Between strokes, a hand-held pipette hangs on the user's index finger by this part, which sits on the back of the head, swings 20° either way to suit left or right hands, and is then clamped with a screwdriver. The shell offers a flat seat with a flush M2.5 threaded insert, 4 mm deep, on the swing axis; measured from that axis toward the crown, a round recess 32.4 mm across is centred at 3 mm, and a slot that ends the swing is centred at 11.3 mm, 10 mm long across the handle, 4.8 mm wide and cut through the 1.8 mm wall. Allow for 25 N from the finger, 20 mm out from the seat, for wiping with 70% ethanol, and for 10,000 pieces a year.

The finger levers the hook off its seat, so the base is a broad oval disc of 30 x 23.6 mm, which still fits the round recess at 20°. The nearest end of the oval is 12 mm from the screw, so the clamp must hold 25 x 20/12 = 42 N. A 6.3 mm recess over a 1.3 mm floor takes the screw head and a wave washer that gives 120 N.

The tongue reaches 22 mm out. It tapers from 22 mm wide and 4.5 mm thick to 8 mm and 1.8 mm, since the bending falls toward the tip. At its root, about 17 mm from the load, the stress is 25 x 17/(π x 22 x 4.4²/32) = 10 MPa, which moulded PC-ABS bears. The tongue bows toward the crown to clear the screwdriver.

A 2.4 mm peg 11 mm from the screw meets the slot's ends at 20°: 11 x sin 20° + 1.2 = 5 mm, half the slot's length.

The model, in build123d:

```python
"""Hook. About its screw; the seat is z = 0."""

from build123d import *

HOOK_PEG = 11
HOOK_FLOOR = 1.3
HOOK_ROWS = [(-1.2, 5.2, 4.5, 22), (-6, 7, 4.3, 21.5), (-11, 8.4, 4.2, 20.5), (-15, 8.6, 4, 19), (-18.5, 7.9, 3.6, 16.5), (-20.8, 6.9, 2.8, 13), (-22, 6.2, 1.8, 8)]  # level, centre, thickness, width
UP = (Align.CENTER, Align.CENTER, Align.MIN)
DOWN = (Align.CENTER, Align.CENTER, Align.MAX)


def arch(x, half, base, top, full):
    """Half of the tongue's cross-section, drawn in the plane at x: an ellipse at fullness 0, nearly square at 1."""
    blend = [(1, 0), (0.993 - 0.015 * full, 0.21 + 0.39 * full), (0.86 + 0.11 * full, 0.63 + 0.34 * full), (0.33 + 0.22 * full, 1.016 - 0.015 * full)]
    poles = [(x, half * a, base + (top - base) * b) for a, b in blend + [(-a, b) for a, b in blend[::-1]]]
    return Edge.make_bspline(poles, [0, 0, 0, 0, 1, 2, 3, 4, 5, 5, 5, 5], 3)


with BuildPart() as hook:
    with BuildSketch(Plane((3, 0, 0))):
        Ellipse(15, 11.8)
    extrude(amount=-4)
    with Locations((3, 0, 66.7)):
        Sphere(70, rotation=(90, 0, 0), mode=Mode.INTERSECT)
    for z, u, thick, wide in HOOK_ROWS:
        with BuildSketch(Plane((u, 0, z))):
            with BuildLine():
                for way in (1, -1):
                    add(arch(0, wide / 2, 0, way * thick / 2, 0.5).rotate(Axis.Y, 90))
            make_face()
    loft()
    with Locations((HOOK_PEG, 0, 0)):
        Cylinder(1.2, 1.6, align=UP)
    Cylinder(1.4, 8, mode=Mode.SUBTRACT)
    with Locations((0, 0, -HOOK_FLOOR)):
        Cylinder(3.15, 2.9, align=DOWN, mode=Mode.SUBTRACT)

result = hook.part
```
